A screened cable's ground reaches the side springs of a network jack through this piece, which wraps the plug's plastic body and must neither spread nor slip off; 5,000,000 are needed a year, for indoor use. In mm back from the nose and up from the latch-side face, the jack allows 11.68 of width, and the body is 11.68 wide to 0.4 back and 11.38 behind that, 21.6 long, 0.15 up on its underside behind 4.3 and 8.05 up behind 13.4, with contacts ahead of 5.6 and a cable clamp from 14.9 to 18.3 that need its top open. Each side rim, 0.99 wide, has a rounded notch 1.36 long, centred 11.55 back, its top 6.35 up, with a pocket inside it; in the cable opening a trough 1.6 wide, 0.8 up at the rear, rises at 5° through a floor that is 1.24 up at 16.6 back, where the clamp presses the cable's screen down.

The room between body and jack is (11.68 − 11.38) / 2 = 0.15 mm a side, so this is a folded strip of that thickness. Brass bends and conducts well, and nickel plating keeps its surface sound. A progressive die cuts and folds it, with inside bends of 0.2 mm.

The floor and two side walls run forward, the walls to 0.6 mm behind the nose, where the jack's springs can reach them. On top, two flaps close the sleeve only behind the clamp, from 18.9 to 21.4 mm, and turn down as lips that stop against the body's rear face.

A tongue 1.5 mm wide folds into the trough and lies on its rising bottom. Its tip stands 0.14 mm above the floor, backed by plastic, so the clamp squeezes the screen onto it. Two tabs, 1.4 mm wide, hook over the rims and bite 0.02 mm into each end of the notches. They hold the walls in and the sleeve in place.

CAD program (CadQuery, mm):

```python
"""Shield."""

from math import copysign, cos, radians, sin
import cadquery as cq

WIDTH = 11.68
SHEET, BEND_R, SEAM, CORNER_R = 0.15, 0.2, 0.1, 0.12
SHIELD_H, SHIELD_FRONT, SHIELD_REAR = 8.2, -0.6, -21.4
FLOOR_FRONT, WALL_STEP, FLAP_FRONT = -4.3, -13.75, -18.9
WALL_LOW, WALL_MID, WALL_HIGH = 1.45, 6.15, 7.4
TAB_X, TAB_W, LIP_W = -11.55, 1.4, 9.7
TAB_LEG = 0.4
LIP_LEG, TONGUE_W, TONGUE_LEG, TONGUE_RISE = 0.7, 1.5, 5.0, 5
LENGTH = 21.6
DECK_W = 9.4
TROUGH_Z = 0.8
BODY_W = WIDTH - 2 * SHEET
RIM_W = (BODY_W - DECK_W) / 2
TAB_L = radians(180) * (BEND_R + SHEET / 2) + RIM_W - 2 * BEND_R + TAB_LEG
TONGUE_WEB = TROUGH_Z - SHEET - 2 * BEND_R
WALL_OUTLINE = [(FLOOR_FRONT, WALL_LOW), (SHIELD_FRONT, WALL_LOW), (SHIELD_FRONT, WALL_MID),
                (WALL_STEP, WALL_MID), (WALL_STEP, WALL_HIGH), (FLAP_FRONT, WALL_HIGH)]


def bent_strip(plane, at, heading, *legs):
    """The section of a tab of the shield, from a point and a heading in degrees.
    Each leg is (bend to the left in degrees, straight length)."""
    x, y = at
    a = radians(heading)
    stations, mids = [(x, y, a)], []
    for angle, length in legs:
        if angle:
            r = copysign(BEND_R + SHEET / 2, angle)
            cx, cy = x - r * sin(a), y + r * cos(a)
            mid = a + radians(angle) / 2
            a += radians(angle)
            x, y = cx + r * sin(a), cy - r * cos(a)
            mids.append((cx + r * sin(mid), cy - r * cos(mid), mid))
            stations.append((x, y, a))
        x, y = x + length * cos(a), y + length * sin(a)
        mids.append(None)
        stations.append((x, y, a))

    def edge(station, side):
        px, py, direction = station
        return (px - side * SHEET / 2 * sin(direction), py + side * SHEET / 2 * cos(direction))

    # Along the left side, across the tip and back along the right side
    strip = plane.moveTo(*edge(stations[0], 1))
    for mid, end in zip(mids, stations[1:]):
        strip = strip.threePointArc(edge(mid, 1), edge(end, 1)) if mid else strip.lineTo(*edge(end, 1))
    strip = strip.lineTo(*edge(stations[-1], -1))
    for mid, end in zip(reversed(mids), reversed(stations[:-1])):
        strip = strip.threePointArc(edge(mid, -1), edge(end, -1)) if mid else strip.lineTo(*edge(end, -1))
    return strip.close()


tabs_open = False

# Floor, walls and flaps: a sleeve with a seam on top
sleeve = cq.Workplane("YZ", origin=(SHIELD_REAR, 0, SHIELD_H / 2))
inside = (
    sleeve.rect(BODY_W, SHIELD_H - 2 * SHEET)
    .extrude(SHIELD_FRONT - SHIELD_REAR)
    .edges("|X").fillet(BEND_R)
)
seam = (
    cq.Workplane("YZ", origin=(SHIELD_REAR, 0, SHIELD_H))
    .rect(SEAM, 4 * SHEET)
    .extrude(SHIELD_FRONT - SHIELD_REAR)
)
side = (
    cq.Workplane("XZ")
    .polyline([(SHIELD_REAR, 0), (FLOOR_FRONT, 0), *WALL_OUTLINE, (FLAP_FRONT, SHIELD_H), (SHIELD_REAR, SHIELD_H)])
    .close()
    .extrude(WIDTH, both=True)
    .edges("|Y")
    .edges(cq.selectors.BoxSelector((SHIELD_REAR - 1, -1, WALL_LOW / 2), (0, 1, (WALL_HIGH + SHIELD_H) / 2)))
    .fillet(CORNER_R)
)
shield = (
    sleeve.rect(WIDTH, SHIELD_H)
    .extrude(SHIELD_FRONT - SHIELD_REAR)
    .edges("|X").fillet(BEND_R + SHEET)
    .cut(inside)
    .cut(seam)
    .intersect(side)
)

# Lips over the housing's rear face
lip = bent_strip(
    cq.Workplane("XZ", origin=(0, (LIP_W + SEAM) / 4, 0)),
    (SHIELD_REAR, SHIELD_H - SHEET / 2), 180, (90, LIP_LEG),
).extrude((LIP_W - SEAM) / 4, both=True)
shield = shield.union(lip).union(lip.mirror("XZ"))

# Tongue, folded onto the trough's bottom: its tip stands proud of the floor, where the clamp presses the cable's screen onto it
tongue = bent_strip(
    cq.Workplane("XZ"), (SHIELD_REAR, SHEET / 2), 180,
    (0, LENGTH + SHIELD_REAR), (-90, TONGUE_WEB), (TONGUE_RISE - 90, TONGUE_LEG),
).extrude(TONGUE_W / 2, both=True)
shield = shield.union(tongue)

# Tabs, hooked over the housing's rims after fitting: they hold the walls in and the shield in its place
legs = [(0, TAB_L)] if tabs_open else [(90, RIM_W - 2 * BEND_R), (90, TAB_LEG)]
tab = bent_strip(
    cq.Workplane("YZ", origin=(TAB_X, 0, 0)), ((WIDTH - SHEET) / 2, WALL_MID), 90, *legs
).extrude(TAB_W / 2, both=True)
shield = shield.union(tab).union(tab.mirror("XZ"))

result = shield
```
